This block ends a robot's upper arm and holds the elbow's bolt. z is up from the bolt, y backward from the arm's axis; the bolt lies along x at y = −21.

- Four flat bars, 20 x 3 mm, form the arm. Their inner faces are 35 mm from the axis, on the diagonals; they end at z = 38, with 2.9 mm screws 7 and 21 mm from their ends.
- The forearm's tongue is 24 mm wide, 26 over its bushes, with an end radius of 14 mm. The forearm's body, 70 mm across, starts 30 mm below the bolt. The forearm swings forward from 0 to 90° and must leave a finger 25 mm.
- The bolt is 6 mm thick, 55 mm under its head, with a 1.6 mm washer at each end.
- A servo frame stands on the top face at z = 68, with 3.5 mm screws at x = −16 and 9, y = −10.
- A cable with a plug 15 x 8 mm passes at (0, 21).
- A visitor may pull 100 N, 333 mm below the bolt.
- Four a year.

Slanted seats, a deep slot and crossing holes would take many set-ups to mill. At four a year the block is printed in PETG, with supports.

Its body is an octagon, 74 mm across and 32 mm high. Four pockets in the diagonal faces locate the bars and stop them at the bottom, but are open at the top, so a bar in tension hangs on its screws. Each bar gets two screws at this end. A sideways pull of 100 N, 396 mm below the screws' middle with the longer forearm asked for below, puts 39.6 N m on two pairs of bars 51.6 mm apart: 767 N, or 192 N on each of a pair's four screws. Over 6.5 mm of thread that presses 10 N/mm² on the print, where PETG bears about 45.

Below, two cheeks reach down to the bolt. The fork is 51.5 mm wide, which with both washers leaves 0.3 mm on the bolt's shoulder, so its nut can't pinch the joint. The slot is 26.6 mm wide and leaves each cheek 12.4 mm thick against a sideways pull. The cheeks widen toward the body, where that pull bends them most.

The slot's roof is 39 mm above the bolt. The tongue's end reaches 14 mm, so a finger keeps 25 mm between the two. Beside the tongue, the cheeks' round ends reach 16 mm from the bolt. A forearm body that starts at 30 leaves 14 mm there, 11 too few, and can crush a fingertip. The cheeks can't give up 11 mm, since only 2 mm of print would be left round the bolt's hole. So the forearm's designer is asked for a tongue 11 mm longer: the body then starts 41 mm from the bolt, and a finger keeps 25 mm here too. The arm isn't to be made with the shorter tongue. The pin of the push rod that bends the elbow must stay 71 mm below the bolt and 43 ahead of it, so the same designer is asked to move it 11 mm up the forearm; otherwise the rod is too short for the arm to hang straight. The hand comes 11 mm lower, which the screws' load above allows for. The model below shows only this block, whose slot takes the longer tongue as it is.

A 20 mm hole with a chamfered mouth passes the cable with its plug on. Strength across the layers is still to be tested.

The model, in build123d:

```python
"""Elbow block. z = 0 lies 250 mm above the bolt, so the bolt is at z = -250."""

from functools import cache
from build123d import *

UPPER_ARM = 250
BAR_W = 20
BAR_T = 3
BAR_SCREWS = (7, 21)
UPPER_AF, UPPER_SEAT, UPPER_BAR, UPPER_OPEN = 74, 35, (-212, -52), (-182, -80)
FORE_AF = 70
FORK_W = 51.5
TONGUE_W = 24
ELBOW_CLEAR = 36
ELBOW_AHEAD = 21
FINGER_GAP = 25
ELBOW_AT = (-ELBOW_AHEAD, -UPPER_ARM)
CHEEK_R, TONGUE_R = UPPER_AF / 2 - ELBOW_AHEAD, FORE_AF / 2 - ELBOW_AHEAD
SERVO_PLATE = 7  # plates under standard servos, and their feet
CRANK_AT = (-10, -124)
PILOT, PLASTIC_PILOT = {2.2: 1.8, 2.9: 2.4, 3: 2.1, 3.5: 2.5, 4.2: 3.5}, {3.5: 3}
SUB, KEEP = Mode.SUBTRACT, Mode.INTERSECT
STAND = (Align.CENTER, Align.CENTER, Align.MIN)
X = Vector(1, 0, 0)
Z = Vector(0, 0, 1)


def seat(point, out, x_dir=None):
    """A place whose z points out of the work: a screw's head bears at its origin."""
    return Plane(origin=point, x_dir=x_dir, z_dir=out).location


DIAGONALS = (45, 135, 225, 315)
ELBOW_FRAME_SEATS = [Pos(x, CRANK_AT[0], UPPER_OPEN[0] + SERVO_PLATE) for x in (-16, 9)]


def bar_seats(face, ends, offsets, lift=BAR_T, angles=DIAGONALS):
    """Screw seats on the four bars of a limb."""
    return [Rot(0, 0, a) * seat((face + lift, 0, z), X) for a in angles for o in offsets for z in (ends[0] + o, ends[1] - o)]


def block(x, y, z, mode=Mode.ADD):
    """A box between two values on each axis."""
    with Locations((sum(x) / 2, sum(y) / 2, sum(z) / 2)):
        Box(abs(x[1] - x[0]), abs(y[1] - y[0]), abs(z[1] - z[0]), mode=mode)


def boss(d, z0, z1, at=(Location(),), mode=Mode.ADD):
    """A cylinder from z0 to z1 along the z of each place."""
    with Locations(*[place * Pos(0, 0, min(z0, z1)) for place in at]):
        Cylinder(d / 2, abs(z1 - z0), align=STAND, mode=mode)


def bore(d, z0, z1, at=(Location(),)):
    boss(d, z0, z1, at, SUB)


def lead_in(d, z, way, at=(Location(),), size=0.5):
    """The chamfer at the mouth of a bore that opens toward way."""
    with Locations(*[place * seat((0, 0, z - way * size), way * Z) for place in at]):
        Cone(d / 2, d / 2 + size, size, align=STAND, mode=SUB)


def raise_up(sketch, z0, z1, at=Location(), mode=Mode.ADD):
    extrude((at * Pos(0, 0, z0) * sketch).faces(), z1 - z0, dir=Plane(at).z_dir, mode=mode)


@cache
def octagon(across, face):
    """A block's section: the bars lie in its four diagonal faces."""
    with BuildSketch() as outline:
        Rectangle(across, across)
        Rectangle(2 * (face + 4), 2 * (face + 4), rotation=45, mode=KEEP)
        fillet(outline.vertices(), 2)
    return outline.sketch


def bar_pockets(face, ends):
    for a in DIAGONALS:
        with Locations(Rot(0, 0, a)):
            block((face, face + 8), (-BAR_W / 2 - 0.2, BAR_W / 2 + 0.2), (ends[0] - 0.2, ends[1] + 2), SUB)
    bore(PILOT[2.9], 0, -11.5, bar_seats(face, ends, BAR_SCREWS))


ELBOW_CABLE = (0, 21)

floor, (y, z) = ELBOW_CLEAR - UPPER_ARM, ELBOW_AT
with BuildPart() as part:
    with BuildSketch(Plane.YZ):
        with Locations(ELBOW_AT):
            Circle(CHEEK_R)
        Polygon((y - CHEEK_R, z), (y + CHEEK_R, z), (y + CHEEK_R + 12, floor), (y - CHEEK_R, floor), align=None)
    extrude(amount=FORK_W / 2, both=True)
    raise_up(octagon(UPPER_AF, UPPER_SEAT), z - CHEEK_R - 1, floor, mode=KEEP)
    raise_up(octagon(UPPER_AF, UPPER_SEAT), floor, UPPER_OPEN[0])
    block((-TONGUE_W / 2 - 1.3, TONGUE_W / 2 + 1.3), (-UPPER_AF, y + CHEEK_R + 12), (z + TONGUE_R + FINGER_GAP, z - CHEEK_R - 1), SUB)
    bar_pockets(UPPER_SEAT, UPPER_BAR)
    bore(6.1, -FORK_W, FORK_W, [seat((0, *ELBOW_AT), X)])
    bore(20, floor, UPPER_OPEN[0], [Pos(*ELBOW_CABLE)])
    lead_in(20, floor, -1, [Pos(*ELBOW_CABLE)], 1)
    bore(PLASTIC_PILOT[3.5], 0, -20, ELBOW_FRAME_SEATS)

result = part.part
```
